- This is the inlet end of a heated vacuum gauge. It seals on the chamber's male 1/2 inch face-seal port and carries the whole gauge. Datum: the crown of its sealing bead; distances run from there into the gauge.
- Gasket: metal, 19.8 x 11.2 x 0.7 mm. The port's own bead lies on a 14.5 mm circle.
- Loose nut: its inner shoulder pulls at 5.1 mm. Ahead of the shoulder its bore is 20.4 mm, behind it 15.5 mm. It must turn freely and slide back at least 14.2 mm, to bare the bead.
- Inlet tube: alloy 625, 12.7 mm outside, 10.2 mm bore, its end at 21.5 mm.
- Load: 200 N sideways, acting as high as 131.8 mm.
- Inside: vacuum, chlorine, nitrogen trifluoride, oxygen and powder; 2.6 bar absolute in a fault. No rubber.
- 1,500 a year.

The part must bite a metal gasket, let a nut slide over it and hold a gauge that people lean on. It is turned from 316L, which welds to the tube and meets the gas uncoated; its life there is to be tested.

- **Bead:** 2 mm wide and 0.4 mm proud on 14.5 mm, opposite the port's bead. It is burnished, because a mark leading across it would be a leak path.
- **Collar:** 20.1 mm across, so it runs in the nut's 20.4 mm bore with 0.15 mm a side. Its back face, at 5.1 mm, takes the nut's pull.
- **Neck:** 15.2 mm, which passes the nut's 15.5 mm back bore. The tube's weld stays within this diameter too, so the nut can slide back over it.
- **Socket:** 12.75 mm and 3 mm deep; it locates the tube for welding. The 10.2 mm bore runs on flush into the tube.

Clear of the weld, the socket wall is the weakest section. At its floor the push gives at most 200 N x 110.3 mm = 22.1 N m; over 174 mm³ that is 127 MPa, below the 170 MPa at which annealed 316L yields.

CAD program (CadQuery, mm):

```python
"""Gland."""

import cadquery as cq

BEAD_D = 14.5
BEAD_H = 0.4
BEAD_W = 2
HEAD_D, HEAD_L, COLLAR_D, COLLAR_END = 18.8, 3, 20.1, 5.1
NECK_D, GLAND_L, NECK_CHAMFER = 15.2, 24.5, 1
BORE = 10.2
SOCKET_D = 12.75
SOCKET_L = 3


def section(*corners):
    """Half section of a round piece, from (diameter, height) corners."""
    return cq.Workplane("XZ").polyline([(d / 2, z) for d, z in corners]).close()


floor = GLAND_L - SOCKET_L
gland = section(
    (BORE, BEAD_H), (HEAD_D, BEAD_H), (HEAD_D, HEAD_L), (COLLAR_D, HEAD_L), (COLLAR_D, COLLAR_END),
    (NECK_D, COLLAR_END), (NECK_D, GLAND_L - 1.5 * NECK_CHAMFER), (NECK_D - 2 * NECK_CHAMFER, GLAND_L),
    (SOCKET_D, GLAND_L), (SOCKET_D, floor), (BORE, floor),
).revolve(360, (0, 0, 0), (0, 1, 0))

# sealing bead
bead = (
    cq.Workplane("XZ")
    .moveTo((BEAD_D - BEAD_W) / 2, BEAD_H)
    .threePointArc((BEAD_D / 2, 0), ((BEAD_D + BEAD_W) / 2, BEAD_H))
    .close()
    .revolve(360, (0, 0, 0), (0, 1, 0))
)

result = gland.union(bead)
```
